Job: hold the pivot bearings in a rover's suspension beam, which swings ±25° on a fixed stub. Four pieces a year.

Distances run outward along the pivot from the beam's inner face.

- The beam has two 5 mm aluminium plates, at 0 to 5 and 33 to 38 mm, each with a 57.2 mm hole.
- Two taper roller bearings have outer rings of 47 mm, 11.5 mm wide. Their inner-facing sides need backing at 8 and 14 mm.
- A shaft seal, 47 mm in diameter and 7 mm wide, sits from −14.5 to −7.5 mm.
- A cap with a 47 mm plug, 6 mm deep, closes the outer end at 38 mm; its rim is 57 mm.
- The stub's flange, fixed to the body, ends at −27 mm. The heads of its four M6 screws, on a 48 mm circle, reach −21 mm.
- Load: 408 N upward, 59 mm outboard of the beam's outer face.
- The pivot works in sand and dust.

The load hangs outside the beam and twists it on its pivot, so the boss must tie both plates together and keep the two bearings in line. I weld it into both plates. It is a turned sleeve of 6061-T6, which welds well to aluminium plate.

Welding would pull finished seats out of true. They are therefore turned with stock and bored to 46.98 mm in the finished beam. Between them a 6 mm web with a 42 mm hole backs both bearing rings.

The sleeve is 57 mm outside, which fits the plates' holes and leaves 5 mm of wall. Between the plates it is 63 mm, a shoulder of 28 mm length that sets their distance. It reaches 15 mm past the inner plate to house the seal, 12 mm short of the stub's flange and 6 mm short of its screw heads.

Taken at the rings' middles, 17.5 mm apart, the moment of 35 N m presses them with about 2 kN, or 4 MPa on the seats.

CAD program (FreeCAD, mm):

```python
"""Side bogie boss. z runs outward along the pivot; the beam's inner face is at z = 33."""

import FreeCAD as App
import Part
from FreeCAD import Vector

TIGHT = 0.02
BOX_W, BOX_GAP, SIDE_PLATE_T = 38, 33, 5
BOSS_FROM, CONE_Z, CONE_W = 18, (26, 47), 15  # two 32005 taper roller bearings back to back, preloaded by a nut on the stub
CUP_D = 47
CUP_SEAT = CUP_D - TIGHT
CHAMFER = 0.5

# (diameter, z)
SIDE_BOSS_PROFILE = [
    (CUP_SEAT, BOSS_FROM + CHAMFER),
    (CUP_SEAT + 2 * CHAMFER, BOSS_FROM),
    (57, BOSS_FROM),
    (57, BOX_GAP + SIDE_PLATE_T),
    (63, BOX_GAP + SIDE_PLATE_T),
    (63, BOX_GAP + BOX_W - SIDE_PLATE_T),
    (57, BOX_GAP + BOX_W - SIDE_PLATE_T),
    (57, 71),
    (CUP_SEAT + 2 * CHAMFER, 71),
    (CUP_SEAT, 71 - CHAMFER),
    (CUP_SEAT, CONE_Z[1]),
    (42, CONE_Z[1]),
    (42, CONE_Z[0] + CONE_W),
    (CUP_SEAT, CONE_Z[0] + CONE_W),
]


def turned(profile):
    points = [Vector(d / 2, 0, z) for d, z in profile]
    face = Part.Face(Part.makePolygon(points + points[:1]))
    return face.revolve(Vector(0, 0, 0), Vector(0, 0, 1), 360)


result = turned(SIDE_BOSS_PROFILE)
Part.show(result)
```
